We need the output arm for a strong hobby servo. Heights are from the top of the servo's boss, which is 14 across and stands still.

The shaft has a spline of 25 teeth, module 0.22, 30 degrees, 5.9 across the tips and 5.3 at the roots, from 1.1 to 4.3 above the boss. An M3 thread in its end is there for those who want a centre screw. Links fasten with M3 screws at 20 and 24 from the axis.

The servo stalls at 4.41 N m, which is 220 N at the inner link or 184 N at the outer, either way. There must be no play on the spline, and the owner must be able to take the arm off with a hand tool. Stay within 10 above the boss. It works in mud and water. 20,000 a year.

A plain splined hole always has some play, so this arm clamps. The hole is broached 0.02 loose to slide on. A 0.8 slit runs from the back of the hub through the hole to a 3 mm relief hole at 9.8. Two M2 screws, 5.1 either side of the axis and entering from opposite sides, close it.

I mill it from 6061-T6. On the spline, stall presses the teeth to about 100 MPa. The arm is 3.5 thick and about 8 wide at the relief hole, where 184 N at the outer link gives about 75 MPa. Its root, cut by the slit and a screw seat, is to be tested.

A boss under the tip lengthens the link threads to 5.5. The hub is 14.8 across, for the screws and their head seats. A 3.2 hole and a recess on top admit the optional centre screw.

CAD program (CadQuery, mm):

```python
"""Horn. Its underside is at z = 0, which is 1 above the top of the servo's boss.
Only Z_HORN and Z_SPLINE_TOP are heights from the servo's base, 42 below the top of the boss."""

import math
import cadquery as cq

TOP_CHAMFER = 0.5
LEAD_IN = 0.2
# 25T servo spline, 5.9 across and 5.3 at its roots
SPLINE_MODULE, SPLINE_TEETH, SPLINE_SHIFT, SPLINE_ANGLE = 0.22, 25, -0.09, 30
SPLINE_TIP_D = SPLINE_MODULE * (SPLINE_TEETH + 2 + 2 * SPLINE_SHIFT)

Z_SPLINE_TOP = 46.3
Z_HORN, HORN_H, ARM_T, HUB_D = 43, 5.5, 3.5, 14.8
ARM_TIP_W, ARM_ROOT_W, ARM_BLEND, HORN_CHAMFER = 7.2, 8.4, 10, 0.4
LINK_RADII, LINK_THREAD, LINK_BOSS_W, LINK_SINK = (20, 24), 3, 5.8, 0.25
RELIEF_X, RELIEF_D, SLIT_W = 9.8, 3, 0.8
HORN_RECESS_D, HORN_RECESS_H, HORN_HOLE = 8.8, 1.2, 3.2
HORN_PILOT, SPLINE_PLAY = 5.4, 0.02
CLAMP_X, CLAMP_Z, CLAMP_SEAT_Y, CLAMP_NOTCH_W, CLAMP_NOTCH_H, CLAMP_NOTCH_R = 5.1, 1.9, 3.3, 5.6, 4.1, 1.05
CLAMP_D = 2
CLAMP_HOLE = 2.2


def polar(radius, degrees):
    return radius * math.cos(math.radians(degrees)), radius * math.sin(math.radians(degrees))


def half_tooth(radius):
    """Half the angle of an involute tooth of the spline at a radius, in degrees."""
    pressure = math.radians(SPLINE_ANGLE)
    pitch_r = SPLINE_MODULE * SPLINE_TEETH / 2
    thickness = SPLINE_MODULE * (math.pi / 2 + 2 * SPLINE_SHIFT * math.tan(pressure))
    roll = math.acos(min(1, pitch_r * math.cos(pressure) / radius))
    return math.degrees(thickness / (2 * pitch_r) + math.tan(pressure) - pressure - math.tan(roll) + roll)


def socket_points(pilot_d, outer_d, play):
    """The outline of the broach whose hole takes the spline's teeth between two diameters, with play all round."""
    radii = (pilot_d / 2, (pilot_d + outer_d) / 4, outer_d / 2 + play)
    flank = [(r, half_tooth(r) + math.degrees(play / r)) for r in radii]
    tooth = [(r, -a) for r, a in flank] + flank[::-1]
    return [polar(r, k * 360 / SPLINE_TEETH + a) for k in range(SPLINE_TEETH) for r, a in tooth]


HORN_SOCKET = socket_points(HORN_PILOT, SPLINE_TIP_D, SPLINE_PLAY)
HORN_SOCKET_H = Z_SPLINE_TOP - Z_HORN
LINK_PLACES = [(x, 0) for x in LINK_RADII]

# arm and the upper part of the hub
tip = LINK_RADII[-1]
horn = (
    cq.Workplane("XY", origin=(0, 0, HORN_H - ARM_T))
    .circle(HUB_D / 2)
    .extrude(ARM_T)
    .moveTo(0, ARM_ROOT_W / 2)
    .lineTo(0, -ARM_ROOT_W / 2)
    .lineTo(tip, -ARM_TIP_W / 2)
    .threePointArc((tip + ARM_TIP_W / 2, 0), (tip, ARM_TIP_W / 2))
    .close()
    .extrude(ARM_T)
    .edges("|Z")
    .edges("<X")
    .fillet(ARM_BLEND)
    .faces(">Z")
    .edges()
    .chamfer(HORN_CHAMFER)
)

# lower part of the hub, and the boss under the link holes
hub = cq.Workplane("XY").circle(HUB_D / 2).extrude(HORN_H - ARM_T)
link_boss = (
    cq.Workplane("XY")
    .center(sum(LINK_RADII) / 2, 0)
    .slot2D(LINK_RADII[1] - LINK_RADII[0] + LINK_BOSS_W, LINK_BOSS_W)
    .extrude(HORN_H - ARM_T)
)
horn = horn.union(hub).union(link_boss).faces("<Z").edges().chamfer(LEAD_IN)

# spline socket, and the recess for the horn's screw
socket = cq.Workplane("XY").polyline(HORN_SOCKET).close().extrude(HORN_SOCKET_H)
socket_lead = cq.Solid.makeCone(HORN_PILOT / 2 + TOP_CHAMFER, HORN_PILOT / 2, TOP_CHAMFER)
recess_lead = cq.Solid.makeCone(
    HORN_RECESS_D / 2, HORN_RECESS_D / 2 + LEAD_IN, LEAD_IN, pnt=cq.Vector(0, 0, HORN_H - LEAD_IN)
)
horn = (
    horn.cut(socket)
    .cut(socket_lead)
    .faces(">Z")
    .workplane(origin=(0, 0, HORN_H))
    .cboreHole(HORN_HOLE, HORN_RECESS_D, HORN_RECESS_H)
    .cut(recess_lead)
)

# link holes, chamfered at both ends
horn = (
    horn.faces(">Z")
    .workplane(origin=(0, 0, HORN_H))
    .pushPoints(LINK_PLACES)
    .hole(LINK_THREAD)
    .edges("%CIRCLE")
    .edges(cq.selectors.RadiusNthSelector(0))
    .chamfer(LINK_SINK)
)

horn = horn.faces(">Z").workplane(origin=(RELIEF_X, 0, HORN_H)).hole(RELIEF_D)

# a seat for each clamp screw's head: one on either side of the hub
clamp_notches = (
    cq.Workplane("XY")
    .pushPoints([(s * (CLAMP_X + 0.2), -s * (CLAMP_SEAT_Y + HUB_D / 4)) for s in (-1, 1)])
    .rect(CLAMP_NOTCH_W, HUB_D / 2)
    .extrude(CLAMP_NOTCH_H)
    .edges("|Z")
    .fillet(CLAMP_NOTCH_R)
)
slit_l = RELIEF_X + HUB_D
slit = (
    cq.Workplane("XY")
    .box(slit_l, SLIT_W, HORN_H, centered=(True, True, False))
    .translate((RELIEF_X - slit_l / 2, 0, 0))
)
horn = horn.cut(clamp_notches).cut(slit)

# each clamp screw passes one half of the hub and is threaded into the other
for s in (-1, 1):
    plane = cq.Plane(origin=(s * CLAMP_X, 0, CLAMP_Z), xDir=(1, 0, 0), normal=(0, s, 0))
    horn = horn.cut(cq.Workplane(plane).circle(CLAMP_D / 2).extrude(HUB_D / 2))
    horn = horn.cut(cq.Workplane(plane).circle(CLAMP_HOLE / 2).extrude(-CLAMP_SEAT_Y))

result = horn
```
